Design the piece that joins a servo's horn to the inner ring of a waist bearing in a desktop robot arm. Heights are from the bearing's lower face, upward.

- Bearing: 30 mm bore, 7 mm wide; inner ring 34.2 mm outside, outer ring 37.8 mm inside and standing still.
- Horn: an aluminium disc 24 mm across and 3 mm thick, upper face at 1.2 mm, with four M3 threads on a 9 mm radius. It must sit centred in the bearing without play.
- The turntable's spigot enters the bore from above and ends at 3.2 mm. Two of its M3 screws pass down into the horn and pull the inner ring tight from both sides.
- Two M3 cap screws in the other threads drive the turntable by their heads. Stall torque is 1.0 N m.
- The horn's centre should stay visible from above.
- Parts are pushed together by hand. Yearly need: 30.

The horn has to be centred in the ring, but a printer can't hold a push fit on a plain bore. Both fits therefore use six small ribs that crush as the parts go together, 0.04 mm tight a side. The surfaces between them stand 0.25 mm back.

A flange 32.6 mm across and 2 mm thick bears on the inner ring from below and stays clear of the outer one. From it a spigot rises 2.8 mm into the bore, which leaves 0.4 mm to the turntable's spigot. The screws then squeeze the ring and not the two prints.

The horn sits in a socket from below, under a 1.6 mm web. Four 3.4 mm holes pass the screws and a 6.4 mm hole shows the centre. At stall each cap screw carries 1.0 N m / 18 mm = 56 N, straight from horn to turntable.

It is printed in PLA with the socket upward and the flange supported.

CAD program (CadQuery, mm):

```python
"""Bearing clamp. z = 0 is the flange's underside, 2 mm below the bearing's lower face.
SOCKET and the constants that end in _Z are heights above the arm's underside."""

import cadquery as cq

SERVO_UP = 10  # case top above the ears' underside
COLLAR_H = 1.6
SPLINE_H = 3.8
EAR_T = 2.5
HORN_WEB = 1.2
HORN_TOP = SERVO_UP + COLLAR_H + SPLINE_H + HORN_WEB
DISC_D = 24
DISC_BOLT_R = 9
CLEAR_3 = 3.4
HEAD_3 = 6.4
LEAD_IN = 0.4
CRUSH_R, CRUSH_PROUD, CRUSH_TIGHT, CRUSH_RIBS = 0.7, 0.25, 0.04, 6  # ribs that are crushed as a seat is pushed home, and leave it no play
DECK_Z = 31.4
HORN_FLOAT = 0.5  # the waist horn slides on its spline, with no centre screw
RUBBER_T = 1.2
BEARING_BORE = 30
BEARING_Z = 43.6
CLAMP_FLANGE_T = 2
CLAMP_WEB = 1.6
HUB_SHOULDER_D = 32.6
WAIST_Z = DECK_Z - RUBBER_T - EAR_T  # underside of the waist servo's ears
SOCKET = WAIST_Z + HORN_TOP + HORN_FLOAT  # height of the waist horn's face
CLAMP_Z = BEARING_Z - CLAMP_FLANGE_T


def crush_ribs(r, height):
    """Ribs that stand on z = 0 with their middles on the radius r, and end in a lead-in."""
    return (
        cq.Workplane("XY")
        .polarArray(r, 0, 360, CRUSH_RIBS)
        .circle(CRUSH_R)
        .extrude(height)
        .faces(">Z")
        .edges()
        .chamfer(LEAD_IN)
    )


def spigot(height):
    """Stands on z = 0, and is pushed into the inner ring of the 6806 bearing."""
    crest = BEARING_BORE / 2 + CRUSH_TIGHT
    return (
        cq.Workplane("XY")
        .circle(crest - CRUSH_PROUD)
        .extrude(height)
        .faces(">Z")
        .edges()
        .chamfer(LEAD_IN)
        .union(crush_ribs(crest - CRUSH_R, height - LEAD_IN))
    )


def horn_passages(body):
    """Holes for screws that go into the waist horn, and a sight hole between them."""
    return (
        body.faces(">Z")
        .workplane(origin=(0, 0, 0))
        .hole(HEAD_3)
        .polarArray(DISC_BOLT_R, 0, 360, 4)
        .hole(CLEAR_3)
    )


socket, crest = SOCKET - CLAMP_Z, DISC_D / 2 - CRUSH_TIGHT
clamp = (
    cq.Workplane("XY")
    .circle(HUB_SHOULDER_D / 2)
    .extrude(CLAMP_FLANGE_T)
    .union(spigot(SOCKET + CLAMP_WEB - BEARING_Z).translate((0, 0, CLAMP_FLANGE_T)))
    .cut(cq.Workplane("XY").circle(crest + CRUSH_PROUD).extrude(socket))
    .faces("<Z")
    .edges(cq.selectors.RadiusNthSelector(0))
    .chamfer(LEAD_IN)
    .union(
        crush_ribs(crest + CRUSH_R, socket - LEAD_IN)
        .rotate((0, 0, 0), (1, 0, 0), 180)
        .translate((0, 0, socket))
    )
)

result = horn_passages(clamp)
```
